Each idler sprocket of a pallet conveyor turns on a fixed axle between two 4 mm side plates that stand 50 mm apart, and this is the axle. The sprocket's hub is 34 mm wide and centred, with a 6204 ball bearing (20 mm bore, 14 mm wide, inner ring 28.6 mm outside) flush at each end; loose 8 mm spacers fill the space to the plates, and an M10 bolt comes through each plate on the axis. The chain pulls on the sprocket with up to 3.9 kN, and 480 axles are needed a year.

The axle also has to set the plates' distance, so it is exactly 50 mm long and the two bolts clamp the plates against its ends. One M10 thread runs right through, which suits bolts of different lengths from either side.

Two bearings of 14 mm in a 34 mm hub leave 6 mm between them. A collar of that width, 26 mm in diameter, fills the gap and touches the inner rings only. It is turned in one piece with the pin, so there is no loose ring to line up. The seats are 19.98 mm, a sliding fit for the bearings.

C45 bar is turned and drilled. Half the pull, 1.95 kN, acts 15 mm from each plate; on a 20 mm section with a 10 mm hole that is about 40 MPa.

The model, in build123d:

```python
"""Idler pin. Tapped M10 right through; its collar lies between the bearings, and its ends keep the two beam plates apart."""

from build123d import *

B6204 = (20, 47, 14, 28.6)
HUB_W = 34
STRAND_GAP = 50


def outline(plane, *corners):
    """A closed outline; a third number rounds that corner."""
    if sum(a[0] * b[1] - a[1] * b[0] for a, b in zip(corners, corners[1:] + corners[:1])) < 0:
        corners = corners[::-1]
    with BuildSketch(plane) as sketch:
        Polygon(*[c[:2] for c in corners], align=None)
        for x, y, r in [c for c in corners if len(c) > 2]:
            fillet(sketch.vertices().sort_by_distance((x, y, 0))[0], r)
    return sketch.sketch


def turned(*corners):
    """Half the section of a round piece about z, as (diameter, z)."""
    return outline(Plane.XZ, *[(c[0] / 2, *c[1:]) for c in corners])


d, half, collar = B6204[0] - 0.02, STRAND_GAP / 2, HUB_W / 2 - B6204[2]
side = [(10, half), (d - 1, half), (d, half - 0.5), (d, collar), (26, collar)]
with BuildPart() as pin:
    revolve(turned(*side, *[(x, -z) for x, z in side[::-1]]), Axis.Z)

result = pin.part
```
